Both front arms of a folding drone end in this piece, which passes their load to the fuselage's side plates. Coordinates in mm: x across, y rearward, z up.

The plates' inner faces lie at x = ±55. Each brings M5 screws at y −141, z 37 and 64, with 7 mm hollow dowels that need 3.6 mm of depth.

Each arm has a 27 mm neck and then a 24 mm shank, 25 mm long, whose shoulder seats at (±38.4, −165.4, 49.2). Its axis runs inward, 21 degrees rearward and 11.6 degrees upward. It must be clocked and drawn tight by two M4 countersunk screws from the front, 7 and 18 mm inboard of the shoulder. A 7 mm cable leaves each shank's end and must get out to the rear.

A bracket on the nose needs M4 threads at x ±26, z 35.5, facing forward. The 7.6 mm spacers behind it seat on the beam at y −176.

Room: y −187 to −131, z 10 to 76. Peak load per arm: 78 N up and 35 N m at the shoulder. 150 a year.

One block joins the two shanks, so when both arms lift, their sideways bending balances inside it and the plates see mainly lift and pitch. At 150 a year, milling from 6061-T6 needs no tooling and gives true bores at compound angles.

Each 24 mm socket carries 35 N m over 25 mm of shank. The peak bearing pressure is 6 × 35,000 / (25² × 24) = 14 MPa, so the length is ample. The beam is 41 mm high, from z = 30 to 71, which leaves at least 3 mm above the rising bores. Seen from above, the front faces run parallel to each arm, 16 mm from its axis, and give the countersunk screws a flat seat.

A 30 mm wide pocket, open upward and rearward, meets the inner ends of both bores and lets the cables out. It keeps an 8 mm floor. The M5 threads reach 12.5 mm in and start behind the dowel seats, so the dowels take the shear.

The model, in CadQuery:

```python
"""Front beam."""

import math
import cadquery as cq

TRUSS_SCREW_X = 26
TRUSS_SCREW_Z = 35.5
BEAM_SPOT_Y = -176
CHASSIS_X = 55
FRONT_BEAM_Z, FRONT_BEAM_SCREWS = (30, 71), [(-141, 37), (-141, 64)]
BEAM_HALF, BEAM_BORE_END, BEAM_CORNER, BEAM_POCKET_FLOOR = 16, -95, 6.5, 8
BEAM_HOLE, NOSE_HOLE, SPOT_D = (12.5, 15), (8, 10.5), 8  # depths of thread and of drill
DOWEL_D = 7
DOWEL_SEAT = 3.6
FRONT_ROOT = (96, -187.5, 36.5)
FRONT_SWEEP = -21
FRONT_DIP = 11.6
NECK_D = 27
NECK_END = -63
SHANK_D = 24
SHANK_SCREW_XS = (-70, -81)
SHANK_SINK = 9
PIN_PRESS = 0.03


def both_sides(half):
    """A closed outline from its right half."""
    return half + [(-x, y) for x, y in reversed(half) if x]


# The left hinge's frame, in the fuselage's frame: x runs out along the arm
hinge = (
    cq.Location(FRONT_ROOT)
    * cq.Location((0, 0, 0), (0, 0, 1), FRONT_SWEEP)
    * cq.Location((0, 0, 0), (0, 1, 0), FRONT_DIP)
)

low, high = FRONT_BEAM_Z
corner = (hinge * cq.Location((NECK_END + 3.5, -BEAM_HALF, 0))).toTuple()[0][:2]
half = [
    (0, corner[1] + corner[0] * math.tan(math.radians(-FRONT_SWEEP))),
    corner,
    (CHASSIS_X, -149),
    (CHASSIS_X, -133),
    (40, -133),
    (24, -140),
]
body = (
    cq.Workplane("XY", origin=(0, 0, low))
    .polyline(both_sides(half))
    .close()
    .extrude(high - low)
    .edges("|Z")
    .filter(lambda e: abs(e.Center().x) < 25)
    .fillet(BEAM_CORNER)
)

# Where the two harnesses leave the beam
pocket = (
    cq.Workplane("XY", origin=(0, -140, low + BEAM_POCKET_FLOOR))
    .rect(30, 40)
    .extrude(high - low)
    .edges("|Z")
    .fillet(BEAM_CORNER)
)
body = body.cut(pocket)

# Shank bore with its lead-in, and clearance for the neck
shank = (
    cq.Workplane(cq.Plane(hinge))
    .polyline([
        (BEAM_BORE_END, 0),
        (BEAM_BORE_END, SHANK_D / 2),
        (NECK_END - 0.5, SHANK_D / 2),
        (NECK_END, (SHANK_D + 1) / 2),
        (NECK_END, (NECK_D + 0.5) / 2),
        (NECK_END + 20, (NECK_D + 0.5) / 2),
        (NECK_END + 20, 0),
    ])
    .close()
    .revolve(360, (0, 0, 0), (1, 0, 0))
)

# Countersunk screws into the shank
shank_screws = [
    cq.Workplane(cq.Plane(hinge))
    .polyline([
        (x, 0),
        (x + 4.5 / 2, 0),
        (x + 4.5 / 2, -BEAM_HALF + (SHANK_SINK - 4.5) / 2),
        (x + SHANK_SINK / 2, -BEAM_HALF),
        (x, -BEAM_HALF),
    ])
    .close()
    .revolve(360, (x, 0, 0), (x, 1, 0))
    for x in SHANK_SCREW_XS
]

# Tapped holes and dowel seats in the end face
chassis_holes = (
    cq.Workplane("YZ", origin=(CHASSIS_X, 0, 0))
    .pushPoints(FRONT_BEAM_SCREWS)
    .circle(5 / 2)
    .extrude(-BEAM_HOLE[0])
    .pushPoints(FRONT_BEAM_SCREWS)
    .circle((5 - 0.8) / 2)
    .extrude(-BEAM_HOLE[1])
    .pushPoints(FRONT_BEAM_SCREWS)
    .circle((DOWEL_D - PIN_PRESS) / 2)
    .extrude(-DOWEL_SEAT)
)

# Spot face and tapped hole for the truss screw
truss_hole = (
    cq.Workplane("XZ", origin=(0, BEAM_SPOT_Y, 0))
    .moveTo(TRUSS_SCREW_X, TRUSS_SCREW_Z)
    .circle(SPOT_D / 2)
    .extrude(8)
    .moveTo(TRUSS_SCREW_X, TRUSS_SCREW_Z)
    .circle(4 / 2)
    .extrude(-NOSE_HOLE[0])
    .moveTo(TRUSS_SCREW_X, TRUSS_SCREW_Z)
    .circle((4 - 0.7) / 2)
    .extrude(-NOSE_HOLE[1])
)

for tool in [shank, *shank_screws, chassis_holes, truss_hole]:
    body = body.cut(tool).cut(tool.mirror("YZ"))

result = body
```
